Design the lid of the toy robot's wheel gearbox. It closes the greased case and carries the outer ends of its pins and axles. 200,000 a year.

Datum: the case's rim; x from the middle, height from the floor. The rim is 1.3 thick, outside radius 16.8 round a triangle (±16.6, 22.8), (0, 41), plus 8.6 round the axles. Screw bosses, 4.6 across for 2.3 mm screws, are at (±16.5, 46) and (±34, 28).
- Fixed 2 mm pins at (0, 32), (0, 19) and (±16.6, 22.8) end 2.5 above the rim.
- 2 mm axles turn at (±34, 12) and pass through.
- The gear at (0, 32) ends 3.4 below the rim, those on the other pins and axles 0.6 below. Each needs about 0.1 of play.
- Wheels of radius 12 run on the axles from 3.0 above the rim.

The robot's weight loads the lid with about 3 N at each axle.

The lid is a bearing as well as a cover, so I mould it in acetal and let the steel axles run straight in it, without bushes.

The plate is 1.5 mm thick, which leaves 1.5 to the wheels. A lip 0.6 deep drops inside the case's wall to line the two up and keep grease in; it is cut away round the screw bosses.

The axles run in 2.16 bores, 2 mm long. With 3 N on them, the pressure stays below 1 MPa. The pins sit in blind 2.04 seats that end 2.7 above the rim, 0.2 beyond the pins, with 0.9 of plastic over them, so no pin can work out.

Round each shaft a boss reaches down to 0.1 from its gear: 3.3 long at the deep one, 0.5 at the rest. The small thrust faces set the end play close to the shafts. At (±16.6, 22.8) and on the axles they meet plain hubs. The gears at (0, 32) and (0, 19) end in pinions of 2.03 root radius, so there the bosses, 2.4 in radius, also touch the feet of the teeth, over 0.4. Spur gears hardly push endways, so I accept that.

The part in build123d (millimetres):

```python
"""Gear lid."""

from functools import cache
from math import acos, atan2, cos, degrees, dist, radians, sin, tan
from build123d import *

DRAFT = 2
RIB_DRAFT = 0.6
CLEAR_D = 2.7
BOSS_D = 4.6
WHEEL_X = 34
WHEEL_R = 12
MOTOR_Z = 45
MODULE = 0.5
PINION_TEETH, GEAR_TEETH, IDLER_TEETH, OUTPUT_TEETH = 10, 42, 58, 24
SHAFT_D = 2
BEARING_D = 2.16
SEAT_D = 2.04
PIN_LONG = 14
PIN_AT = 1
CASE_WALL = 1.3
CASE_PLATE = 1.5
CASE_HIGH = 12.5
CASE_R = 16.8
CASE_TOP = 41
NOSE_R = 8.6
GEAR_AT = 2.9
GEAR_STEP = 2.8
GEAR_LONG = 6.2
IDLER_AT, IDLER_WIDE, OUTPUT_AT, OUTPUT_WIDE, OUTPUT_HUB, END_PLAY = 8.3, 3.3, 7.9, 3.7, 4, 0.2
LID_SCREWS = [(-16.5, 46), (16.5, 46), (-34, 28), (34, 28)]


def polar(r, angle, about=(0, 0)):
    return about[0] + r * cos(radians(angle)), about[1] + r * sin(radians(angle))


def lean(height, draft=DRAFT):
    """How far a drafted wall moves over that height."""
    return height * tan(radians(draft))


def disc(r, *spots):
    with BuildSketch() as outline:
        with Locations(*spots or [(0, 0)]):
            Circle(r)
    return outline.sketch


def shape(*corners, r=0):
    clockwise = sum(a[0] * b[1] - a[1] * b[0] for a, b in zip(corners, corners[1:] + corners[:1])) < 0
    with BuildSketch() as outline:
        Polygon(*(corners[::-1] if clockwise else corners), align=None)
        if r:
            fillet(outline.vertices(), r)
    return outline.sketch


def rect(x0, x1, y0, y1, r=0):
    (x0, x1), (y0, y1) = sorted((x0, x1)), sorted((y0, y1))
    return shape((x0, y0), (x1, y0), (x1, y1), (x0, y1), r=r)


def drafted(outline, z0, z1, draft=DRAFT, edge=0):
    """The outline drawn from z0 to z1, narrowing by the draft, with its far edge rounded."""
    with BuildPart() as body:
        extrude(outline, abs(z1 - z0), dir=(0, 0, 1), taper=draft)
        if edge:
            fillet(body.edges().group_by(Axis.Z)[-1], edge)
        if z1 < z0:
            mirror(about=Plane.XY, mode=Mode.REPLACE)
    return body.part.moved(Location((0, 0, z0)))


def pad(outline, z0, z1, draft=DRAFT, edge=0, mode=Mode.ADD):
    add(drafted(outline, z0, z1, draft, edge), mode=mode)


def pocket(outline, z0, z1, draft=RIB_DRAFT, edge=0):
    pad(outline, z0, z1, draft, edge, Mode.SUBTRACT)


def core_out(outline, tip, root, draft=RIB_DRAFT, mode=Mode.SUBTRACT):
    """A rib or boss that has this outline at its tip and thickens toward its root; by default it is left standing in a hollow."""
    with BuildSketch() as base:
        offset(outline, lean(abs(root - tip), draft), kind=Kind.INTERSECTION)
    pad(base.sketch, root, tip, draft, mode=mode)


def stand(outline, tip, root, draft=RIB_DRAFT):
    core_out(outline, tip, root, draft, Mode.ADD)


def seam_band(outline, outer, inner, z0, z1, mode, until=200):
    """A tongue or rebate that follows a shell's rim, between two insets of its outline."""
    with BuildSketch() as band:
        add(outline(outer))
        add(outline(inner), mode=Mode.SUBTRACT)
        add(rect(-200, until, -200, 200), mode=Mode.INTERSECT)
    pad(band.sketch, z0, z1, 0, mode=mode)


def centres(a, b):
    return MODULE * (a + b) / 2


FIRST_AT = (0, MOTOR_Z - centres(PINION_TEETH, GEAR_TEETH))
SECOND_AT = (0, FIRST_AT[1] - centres(PINION_TEETH, GEAR_TEETH))
AXLES = [(-WHEEL_X, WHEEL_R), (WHEEL_X, WHEEL_R)]


def idler_place():
    """Where an idler meshes with both the second gear's pinion and the output gear."""
    near, far, span = centres(PINION_TEETH, IDLER_TEETH), centres(IDLER_TEETH, OUTPUT_TEETH), dist(SECOND_AT, AXLES[1])
    rise = acos((near ** 2 + span ** 2 - far ** 2) / (2 * near * span))
    return polar(near, degrees(atan2(WHEEL_R - SECOND_AT[1], WHEEL_X) + rise), SECOND_AT)


IDLERS = [(s * idler_place()[0], idler_place()[1]) for s in (-1, 1)]
PINS = [FIRST_AT, SECOND_AT, *IDLERS]
SEATS = [(FIRST_AT, GEAR_AT, GEAR_AT + GEAR_LONG), (SECOND_AT, GEAR_AT + GEAR_STEP, GEAR_AT + GEAR_STEP + GEAR_LONG),
         *((at, IDLER_AT - 0.3, IDLER_AT + IDLER_WIDE + 0.3) for at in IDLERS), *((at, OUTPUT_AT - OUTPUT_HUB, OUTPUT_AT + OUTPUT_WIDE + 0.3) for at in AXLES)]


def case_outline(inset=0):
    with BuildSketch() as outline:
        add(shape(*IDLERS, (0, CASE_TOP)))
        offset(amount=CASE_R - inset)
        add(disc(NOSE_R - inset, *AXLES))
    return outline.sketch


@cache
def make_gear_lid():
    seat = PIN_AT + PIN_LONG + 0.2 - CASE_HIGH
    with BuildPart() as lid:
        with BuildSketch():
            add(case_outline(0.1))
            add(disc(BOSS_D / 2 + 0.4, *LID_SCREWS))
        extrude(amount=CASE_PLATE)
        seam_band(case_outline, CASE_WALL + 0.2, CASE_WALL + 1.3, 0, -0.6, Mode.ADD)
        pad(disc(2.4, *PINS), CASE_PLATE, seat + 0.9)
        pocket(disc(BOSS_D / 2 + 0.3, *LID_SCREWS), 0, -2, 0)
        for at, _, high in SEATS:
            stand(disc(2.7 if at in AXLES else 2.4, at), high + END_PLAY / 2 - CASE_HIGH, 0)
            pocket(disc(SHAFT_D / 2 + 0.35, at), high + END_PLAY / 2 - CASE_HIGH, high + END_PLAY / 2 - CASE_HIGH + 0.35, 45)
        pocket(disc(SEAT_D / 2, *PINS), seat, -CASE_HIGH, 0)
        pocket(disc(BEARING_D / 2, *AXLES), CASE_PLATE, -CASE_HIGH, 0)
        pocket(disc(CLEAR_D / 2, *LID_SCREWS), 0, CASE_PLATE, 0)
    return lid.part


result = make_gear_lid()
```
